Closes the rear of a motor housing over its encoder, to IP54. Sizes are from the shaft axis, y up.

- Housing end, to be covered flush: sides and underside R70; flat top at y = 68.5, 72 wide, sloping to (±47.2, 61.3). The corners are hollowed at R11.1 about (±58.3, ±58.3); short flats through (±63, ±43.5) and (±43.5, -63) lead into them.
- Threads: eight M4 on a 140.6 circle, 9° either side of each diagonal.
- Seal: sponge ring 128.6 to 134.6 across, 2 thick in a recess 1.35 deep. It pushes back with about 0.12 N per mm of its length.
- The encoder ends 1 mm inside the housing's end face.
- Room behind: 5 mm.
- Workshop air up to 40 °C, splashes, the odd knock.
- It comes off for encoder service.
- Needed: 3,000 a year.

With 1 mm to the encoder and 5 mm behind, the cover has to be a flat plate. It is laser cut from 5052-H32 sheet, which needs no die, resists corrosion and takes paint. Its outline follows the housing, so no edge stands out.

Thickness follows from the seal. The screws stand in pairs, and the widest gap between two is 83 mm. A 20 mm strip of 2 mm sheet over that gap bows less than 0.1 mm under 0.12 N/mm. The sponge is squeezed by 0.65 mm, so it stays closed between the screws.

Eight plain 4.5 mm holes match the threads. They lie outside the sponge ring, so the screws need no seals of their own. About 3.7 mm of metal is left between each hole and the hollowed corner.

CAD program (CadQuery, mm):

```python
"""Rear cover. A flat plate under eight screws."""

import math
import cadquery as cq

CLEAR = {3: 3.4, 4: 4.5, 5: 5.5}
BODY_R, BODY_TOP, TOP_FLAT = 70, 68.5, 72
TOP_LOBE = 61.3  # where the top's slope meets the corner relief
RELIEF = 47.2  # corner reliefs for the mounting bolts, from the axis
LOBE, LOBE_TIP = (63, 43.5), 60
BOLT_CIRCLE = 165
TIE_CIRCLE, TIE_SPREAD = 140.6, 9  # eight M4 screws, a pair beside each corner
BOLT = BOLT_CIRCLE / 2 * math.cos(math.radians(45))


def polar(r, angle):
    return (r * math.cos(math.radians(angle)), r * math.sin(math.radians(angle)))


TIES = [polar(TIE_CIRCLE / 2, corner + side * TIE_SPREAD) for corner in range(45, 360, 90) for side in (-1, 1)]
COVER_T = 2


def body_outline():
    """Section of the motor: three bulged sides, a flat top, and four corner reliefs."""
    lx, ly = LOBE
    tx, ty = polar(BODY_R, math.degrees(math.atan2(ly, lx) - math.acos(BODY_R / math.hypot(lx, ly))))
    mid = BOLT - (BOLT - RELIEF) * math.sqrt(0.5)  # middle of a relief's arc, in x and y
    return (
        cq.Workplane("XY")
        .moveTo(-TOP_FLAT / 2, BODY_TOP)
        .lineTo(TOP_FLAT / 2, BODY_TOP)
        .lineTo(RELIEF, TOP_LOBE)
        .lineTo(RELIEF, BOLT)
        .threePointArc((mid, mid), (BOLT, RELIEF))
        # right side
        .lineTo(LOBE_TIP, RELIEF)
        .lineTo(lx, ly)
        .lineTo(tx, ty)
        .threePointArc((BODY_R, 0), (tx, -ty))
        .lineTo(lx, -ly)
        .lineTo(LOBE_TIP, -RELIEF)
        .lineTo(BOLT, -RELIEF)
        .threePointArc((mid, -mid), (RELIEF, -BOLT))
        # belly
        .lineTo(RELIEF, -LOBE_TIP)
        .lineTo(ly, -lx)
        .lineTo(ty, -tx)
        .threePointArc((0, -BODY_R), (-ty, -tx))
        .lineTo(-ly, -lx)
        .lineTo(-RELIEF, -LOBE_TIP)
        .lineTo(-RELIEF, -BOLT)
        .threePointArc((-mid, -mid), (-BOLT, -RELIEF))
        # left side
        .lineTo(-LOBE_TIP, -RELIEF)
        .lineTo(-lx, -ly)
        .lineTo(-tx, -ty)
        .threePointArc((-BODY_R, 0), (-tx, ty))
        .lineTo(-lx, ly)
        .lineTo(-LOBE_TIP, RELIEF)
        .lineTo(-BOLT, RELIEF)
        .threePointArc((-mid, mid), (-RELIEF, BOLT))
        .lineTo(-RELIEF, TOP_LOBE)
        .close()
    )


cover = body_outline().pushPoints(TIES).circle(CLEAR[4] / 2).extrude(COVER_T)

result = cover
```
